The barrel of a small outer-rotor motor closes the magnetic circuit behind a 14-pole magnet ring and also ends the joint's travel. Along the axis from the motor's seat (z = 0), the fixed flange ends at z = 2.7, the magnet ring (25.05 mm outside, 5 mm long) fills z = 4.3 to 9.3, and an aluminium rotor cap has a 25.13 mm spigot from z = 9.5 to a 26.7 mm rim at z = 11.1. The stator, 22 mm across, must pass through the open end. Fixed pins of 1.5 mm, 11.45 mm off the axis, reach up to z = 4.0: one pin must leave 320° of travel, and a pair 185° apart must leave 145°. The stop torque is 1.2 N m. Yearly need: 3,000.

The ring has to conduct flux, so it is steel: S355 tube, turned, with the stop lug milled afterwards and the outside painted. A wall of 0.8 mm brings it flush with the cap's rim. It starts at z = 3.0, a 0.3 mm running gap from the flange.

The 25.1 mm bore is 0.03 mm under the spigot. Even on a rigid cap that would stretch it by only 206,000 × 0.03/25.1 = 246 MPa, below the 355 MPa yield. The fit is made in epoxy, and about 1.1 mm of bonded length carries the stop torque at 1.1 MPa.

A step of 0.2 mm sets the magnets' height. The lug is 1 mm high and reaches in to 22.4 mm diameter, so it clears the stator by 0.2 mm. It touches a pin 20° either side of its middle, which gives both travels. Its flanks are hollowed to 0.9 mm radius, close to the pin's own 0.75, to spread the 105 N.

The model, in CadQuery:

```python
"""Flux sleeve. A jig clocks its lug to the rotor cap's dowel as it is pressed on: the lug's middle is at 67 degrees, the dowel at pin_angle, -35."""

import math
import cadquery as cq

ROLL_STOPS, TILT_STOPS = (-137, 8), (-5, 315)
EDGE = 0.2

# Heights count along the motor's axis from the hub's seat toward the rotor.
ring_h = 2.7
rotor_d = 26.7
seam = 11.1  # flux sleeve to rotor cap
sleeve_bore = 25.1
tube_end = 9.3  # the front bearing's face; the cap's collar and the magnet ring end here too

RUN_GAP = 0.3
MAGNET_H = 5
MAGNET_STEP = 0.2
STOP_PIN = 1.5
STOP_ANGLE = 90
LUG_BORE, LUG_H, LUG_ROOT = 22.4, 1, 0.9  # it passes over the stator; its flanks are hollow
STOP_R = sleeve_bore / 2 - MAGNET_STEP - LUG_ROOT
LUG_TOUCH = (360 - TILT_STOPS[1] + TILT_STOPS[0]) / 2  # from the lug's middle to a pin that it touches
LUG_ARC = 2 * (LUG_TOUCH + math.degrees((LUG_ROOT - STOP_PIN / 2) / STOP_R))  # between the centres of its flanks
LUG_ANGLE = STOP_ANGLE + LUG_TOUCH - 180 - ROLL_STOPS[0]


def polar(radius, angle):
    return radius * math.cos(math.radians(angle)), radius * math.sin(math.radians(angle))


def ring_of(radius, angles):
    return [polar(radius, angle) for angle in angles]


bore, rim, start, tip = sleeve_bore / 2, rotor_d / 2, ring_h + RUN_GAP, EDGE / 2
mouth, seat = bore - MAGNET_STEP, tube_end - MAGNET_H
outside = [(rim - tip, seam), (rim, seam - tip), (rim, start + tip), (rim - tip, start)]
inside = [(bore + EDGE, seam), (bore, seam - EDGE), (bore, seat), (mouth, seat), (mouth, start)]

sleeve = (
    cq.Workplane("XZ")
    .polyline([*outside, *inside[::-1]])
    .close()
    .revolve(360, (0, 0, 0), (0, 1, 0))
)

# the stop lug
base = cq.Workplane("XY", origin=(0, 0, start))
flanks = (LUG_ANGLE - LUG_ARC / 2, LUG_ANGLE + LUG_ARC / 2)
wedge = base.polyline([(0, 0), *ring_of(rotor_d, flanks)]).close().extrude(LUG_H)
lug = (
    base.circle(bore + EDGE)
    .circle(LUG_BORE / 2)
    .extrude(LUG_H)
    .intersect(wedge)
    .cut(base.pushPoints(ring_of(STOP_R, flanks)).circle(LUG_ROOT).extrude(LUG_H))
)

result = sleeve.union(lug)
```
